Plastic slide pads sit on the outside of a telescopic boom's moving tubes, near their rear ends. Each pad is kept in place by two pegs, and this is the peg.

What it meets, outward from the tube:
- tube wall, 5 or 6 mm thick, with an 18 mm hole
- steel shim, nominally 0.8 mm but chosen to suit the measured tubes, with a 22.5 mm hole
- pad, 4 mm, with a 22 mm hole, whose face slides on painted steel

What it must do:
- resist 2.5 kN of friction along the boom
- never score the sliding surface, though the pad may wear by 1 mm
- keep pad and shim on while the tube is pushed into the next one
- leave the inside of the tube free, where other parts pass

Sixteen go into each machine: 2,400 a year.

A metal peg would stand proud and score the steel once the pad had worn. The peg is therefore acetal, and wears down with its pad.

It is a stepped plug, turned from rod and parted off. The 18 mm shank is 5 mm long and ends flush with the thinner wall or 1 mm inside the thicker. The 22 mm head rests on the tube and is 4.6 mm high, 0.2 below the new pad's face at 4.8. With a shim under 0.6 mm the head would stand proud of the pad, and must be cut back flush before the tube goes in.

Both diameters are 0.06 mm over their holes, so the peg is pressed into the tube and the pad onto the peg. Nothing else is needed to hold them during assembly. Friction shears the shank at 2,500 / 256 = 10 MPa. It presses hardest on the pad's hole when 1 mm has worn off and 3 mm of pad is left: 2,500 / (22 × 3) = 38 MPa. Acetal yields at about 65 MPa, and at some 35 in shear, so both hold. Chamfers of 0.5 mm start the fit.

CAD program (build123d, mm):

```python
"""Tail peg."""

from build123d import *

BOOM_WALL = 5
PAD_T = 4
SHIM_T = 0.8
PEG_D = 22
PEG_SHANK_D = 18
PEG_PROUD = SHIM_T + PAD_T - 0.2
PEG_PRESS = 0.06
UP = (Align.CENTER, Align.CENTER, Align.MIN)


def barrel_of(diameter, z0, z1, mode=Mode.ADD):
    with Locations((0, 0, z0)):
        Cylinder(diameter / 2, z1 - z0, align=UP, mode=mode)


def rims(part, diameter, *heights):
    """The circular edges of that diameter at those heights."""
    return [e for e in part.edges().filter_by(GeomType.CIRCLE) if abs(2 * e.radius - diameter) < 0.01 and any(abs(e.arc_center.Z - z) < 0.01 for z in heights)]


below = PEG_SHANK_D + PEG_PRESS
depth = BOOM_WALL
above = PEG_D + PEG_PRESS
height = PEG_PROUD

with BuildPart() as peg:
    barrel_of(below, -depth, 0)
    barrel_of(above, 0, height)
    chamfer(rims(peg, below, -depth) + rims(peg, above, height), 0.5)

result = peg.part
```
